A cabinet door is held open by a slotted stay, which pulls on a pin inside the cabinet. The door frame there is only 2 mm sheet. Design what carries the pin.
- Datum: middle of the cabinet, and the rear face of the door frame.
- Pin: an M5 screw with a sleeve, 105 mm toward the hinges and 15 mm behind the frame, parallel to the hinge axis.
- Cabinet walls, 2 mm steel: inner faces 268 mm either side of the middle.
- A push of 100 N on the open door's edge pulls the pin with 970 N, of which 420 N acts outward, square to the door frame.
- The door opening beside it must stay free for hands.
- Indoors, painted; 30 a year.

The frame's sheet would buckle under a single bracket, so the pull goes into both cabinet walls. The part is a straight flat bar, 536 mm long, welded to the walls at its ends and to the door frame along its front edge.

It lies edge-on to the outward pull, where a flat bar is stiff. Even without the frame's help, the moment at the pin is 420 × 163 × 373/536 = 47,600 N mm. A bar 30 mm deep and 6 mm thick has 900 mm³, so it sees 53 MPa, well within S235.

With 30 mm of depth the pin sits in the middle, where its hole costs almost no strength. The 6 mm thickness gives the M5 screw a thread of its own, and takes little from the opening.

The bar is cut by laser and its one hole tapped; it is coated together with the cabinet.

The model, in CadQuery:

```python
"""Stay rail. Spans the cabinet behind the door frame, and takes the stay's pull into both walls.
x runs from the cabinet's middle toward the hinges, y outward from the closed door's outer face; the door frame's rear face is at y = -23."""

import cadquery as cq

HALF = 270  # half the body's width
SKIN = 2  # covers
INSIDE = HALF - SKIN
JAMB_N = -21  # the door frame's face
STAY_PIN = (105, -38)
STAY_MOUNT = 6
STAY_RAIL_W = 30

rail = (
    cq.Workplane("XY")
    .center(0, JAMB_N - SKIN - STAY_RAIL_W / 2)
    .rect(2 * INSIDE, STAY_RAIL_W)
    .extrude(STAY_MOUNT)
    .cut(cq.Workplane("XY").moveTo(*STAY_PIN).circle(5 / 2).extrude(STAY_MOUNT))  # M5
)

result = rail
```
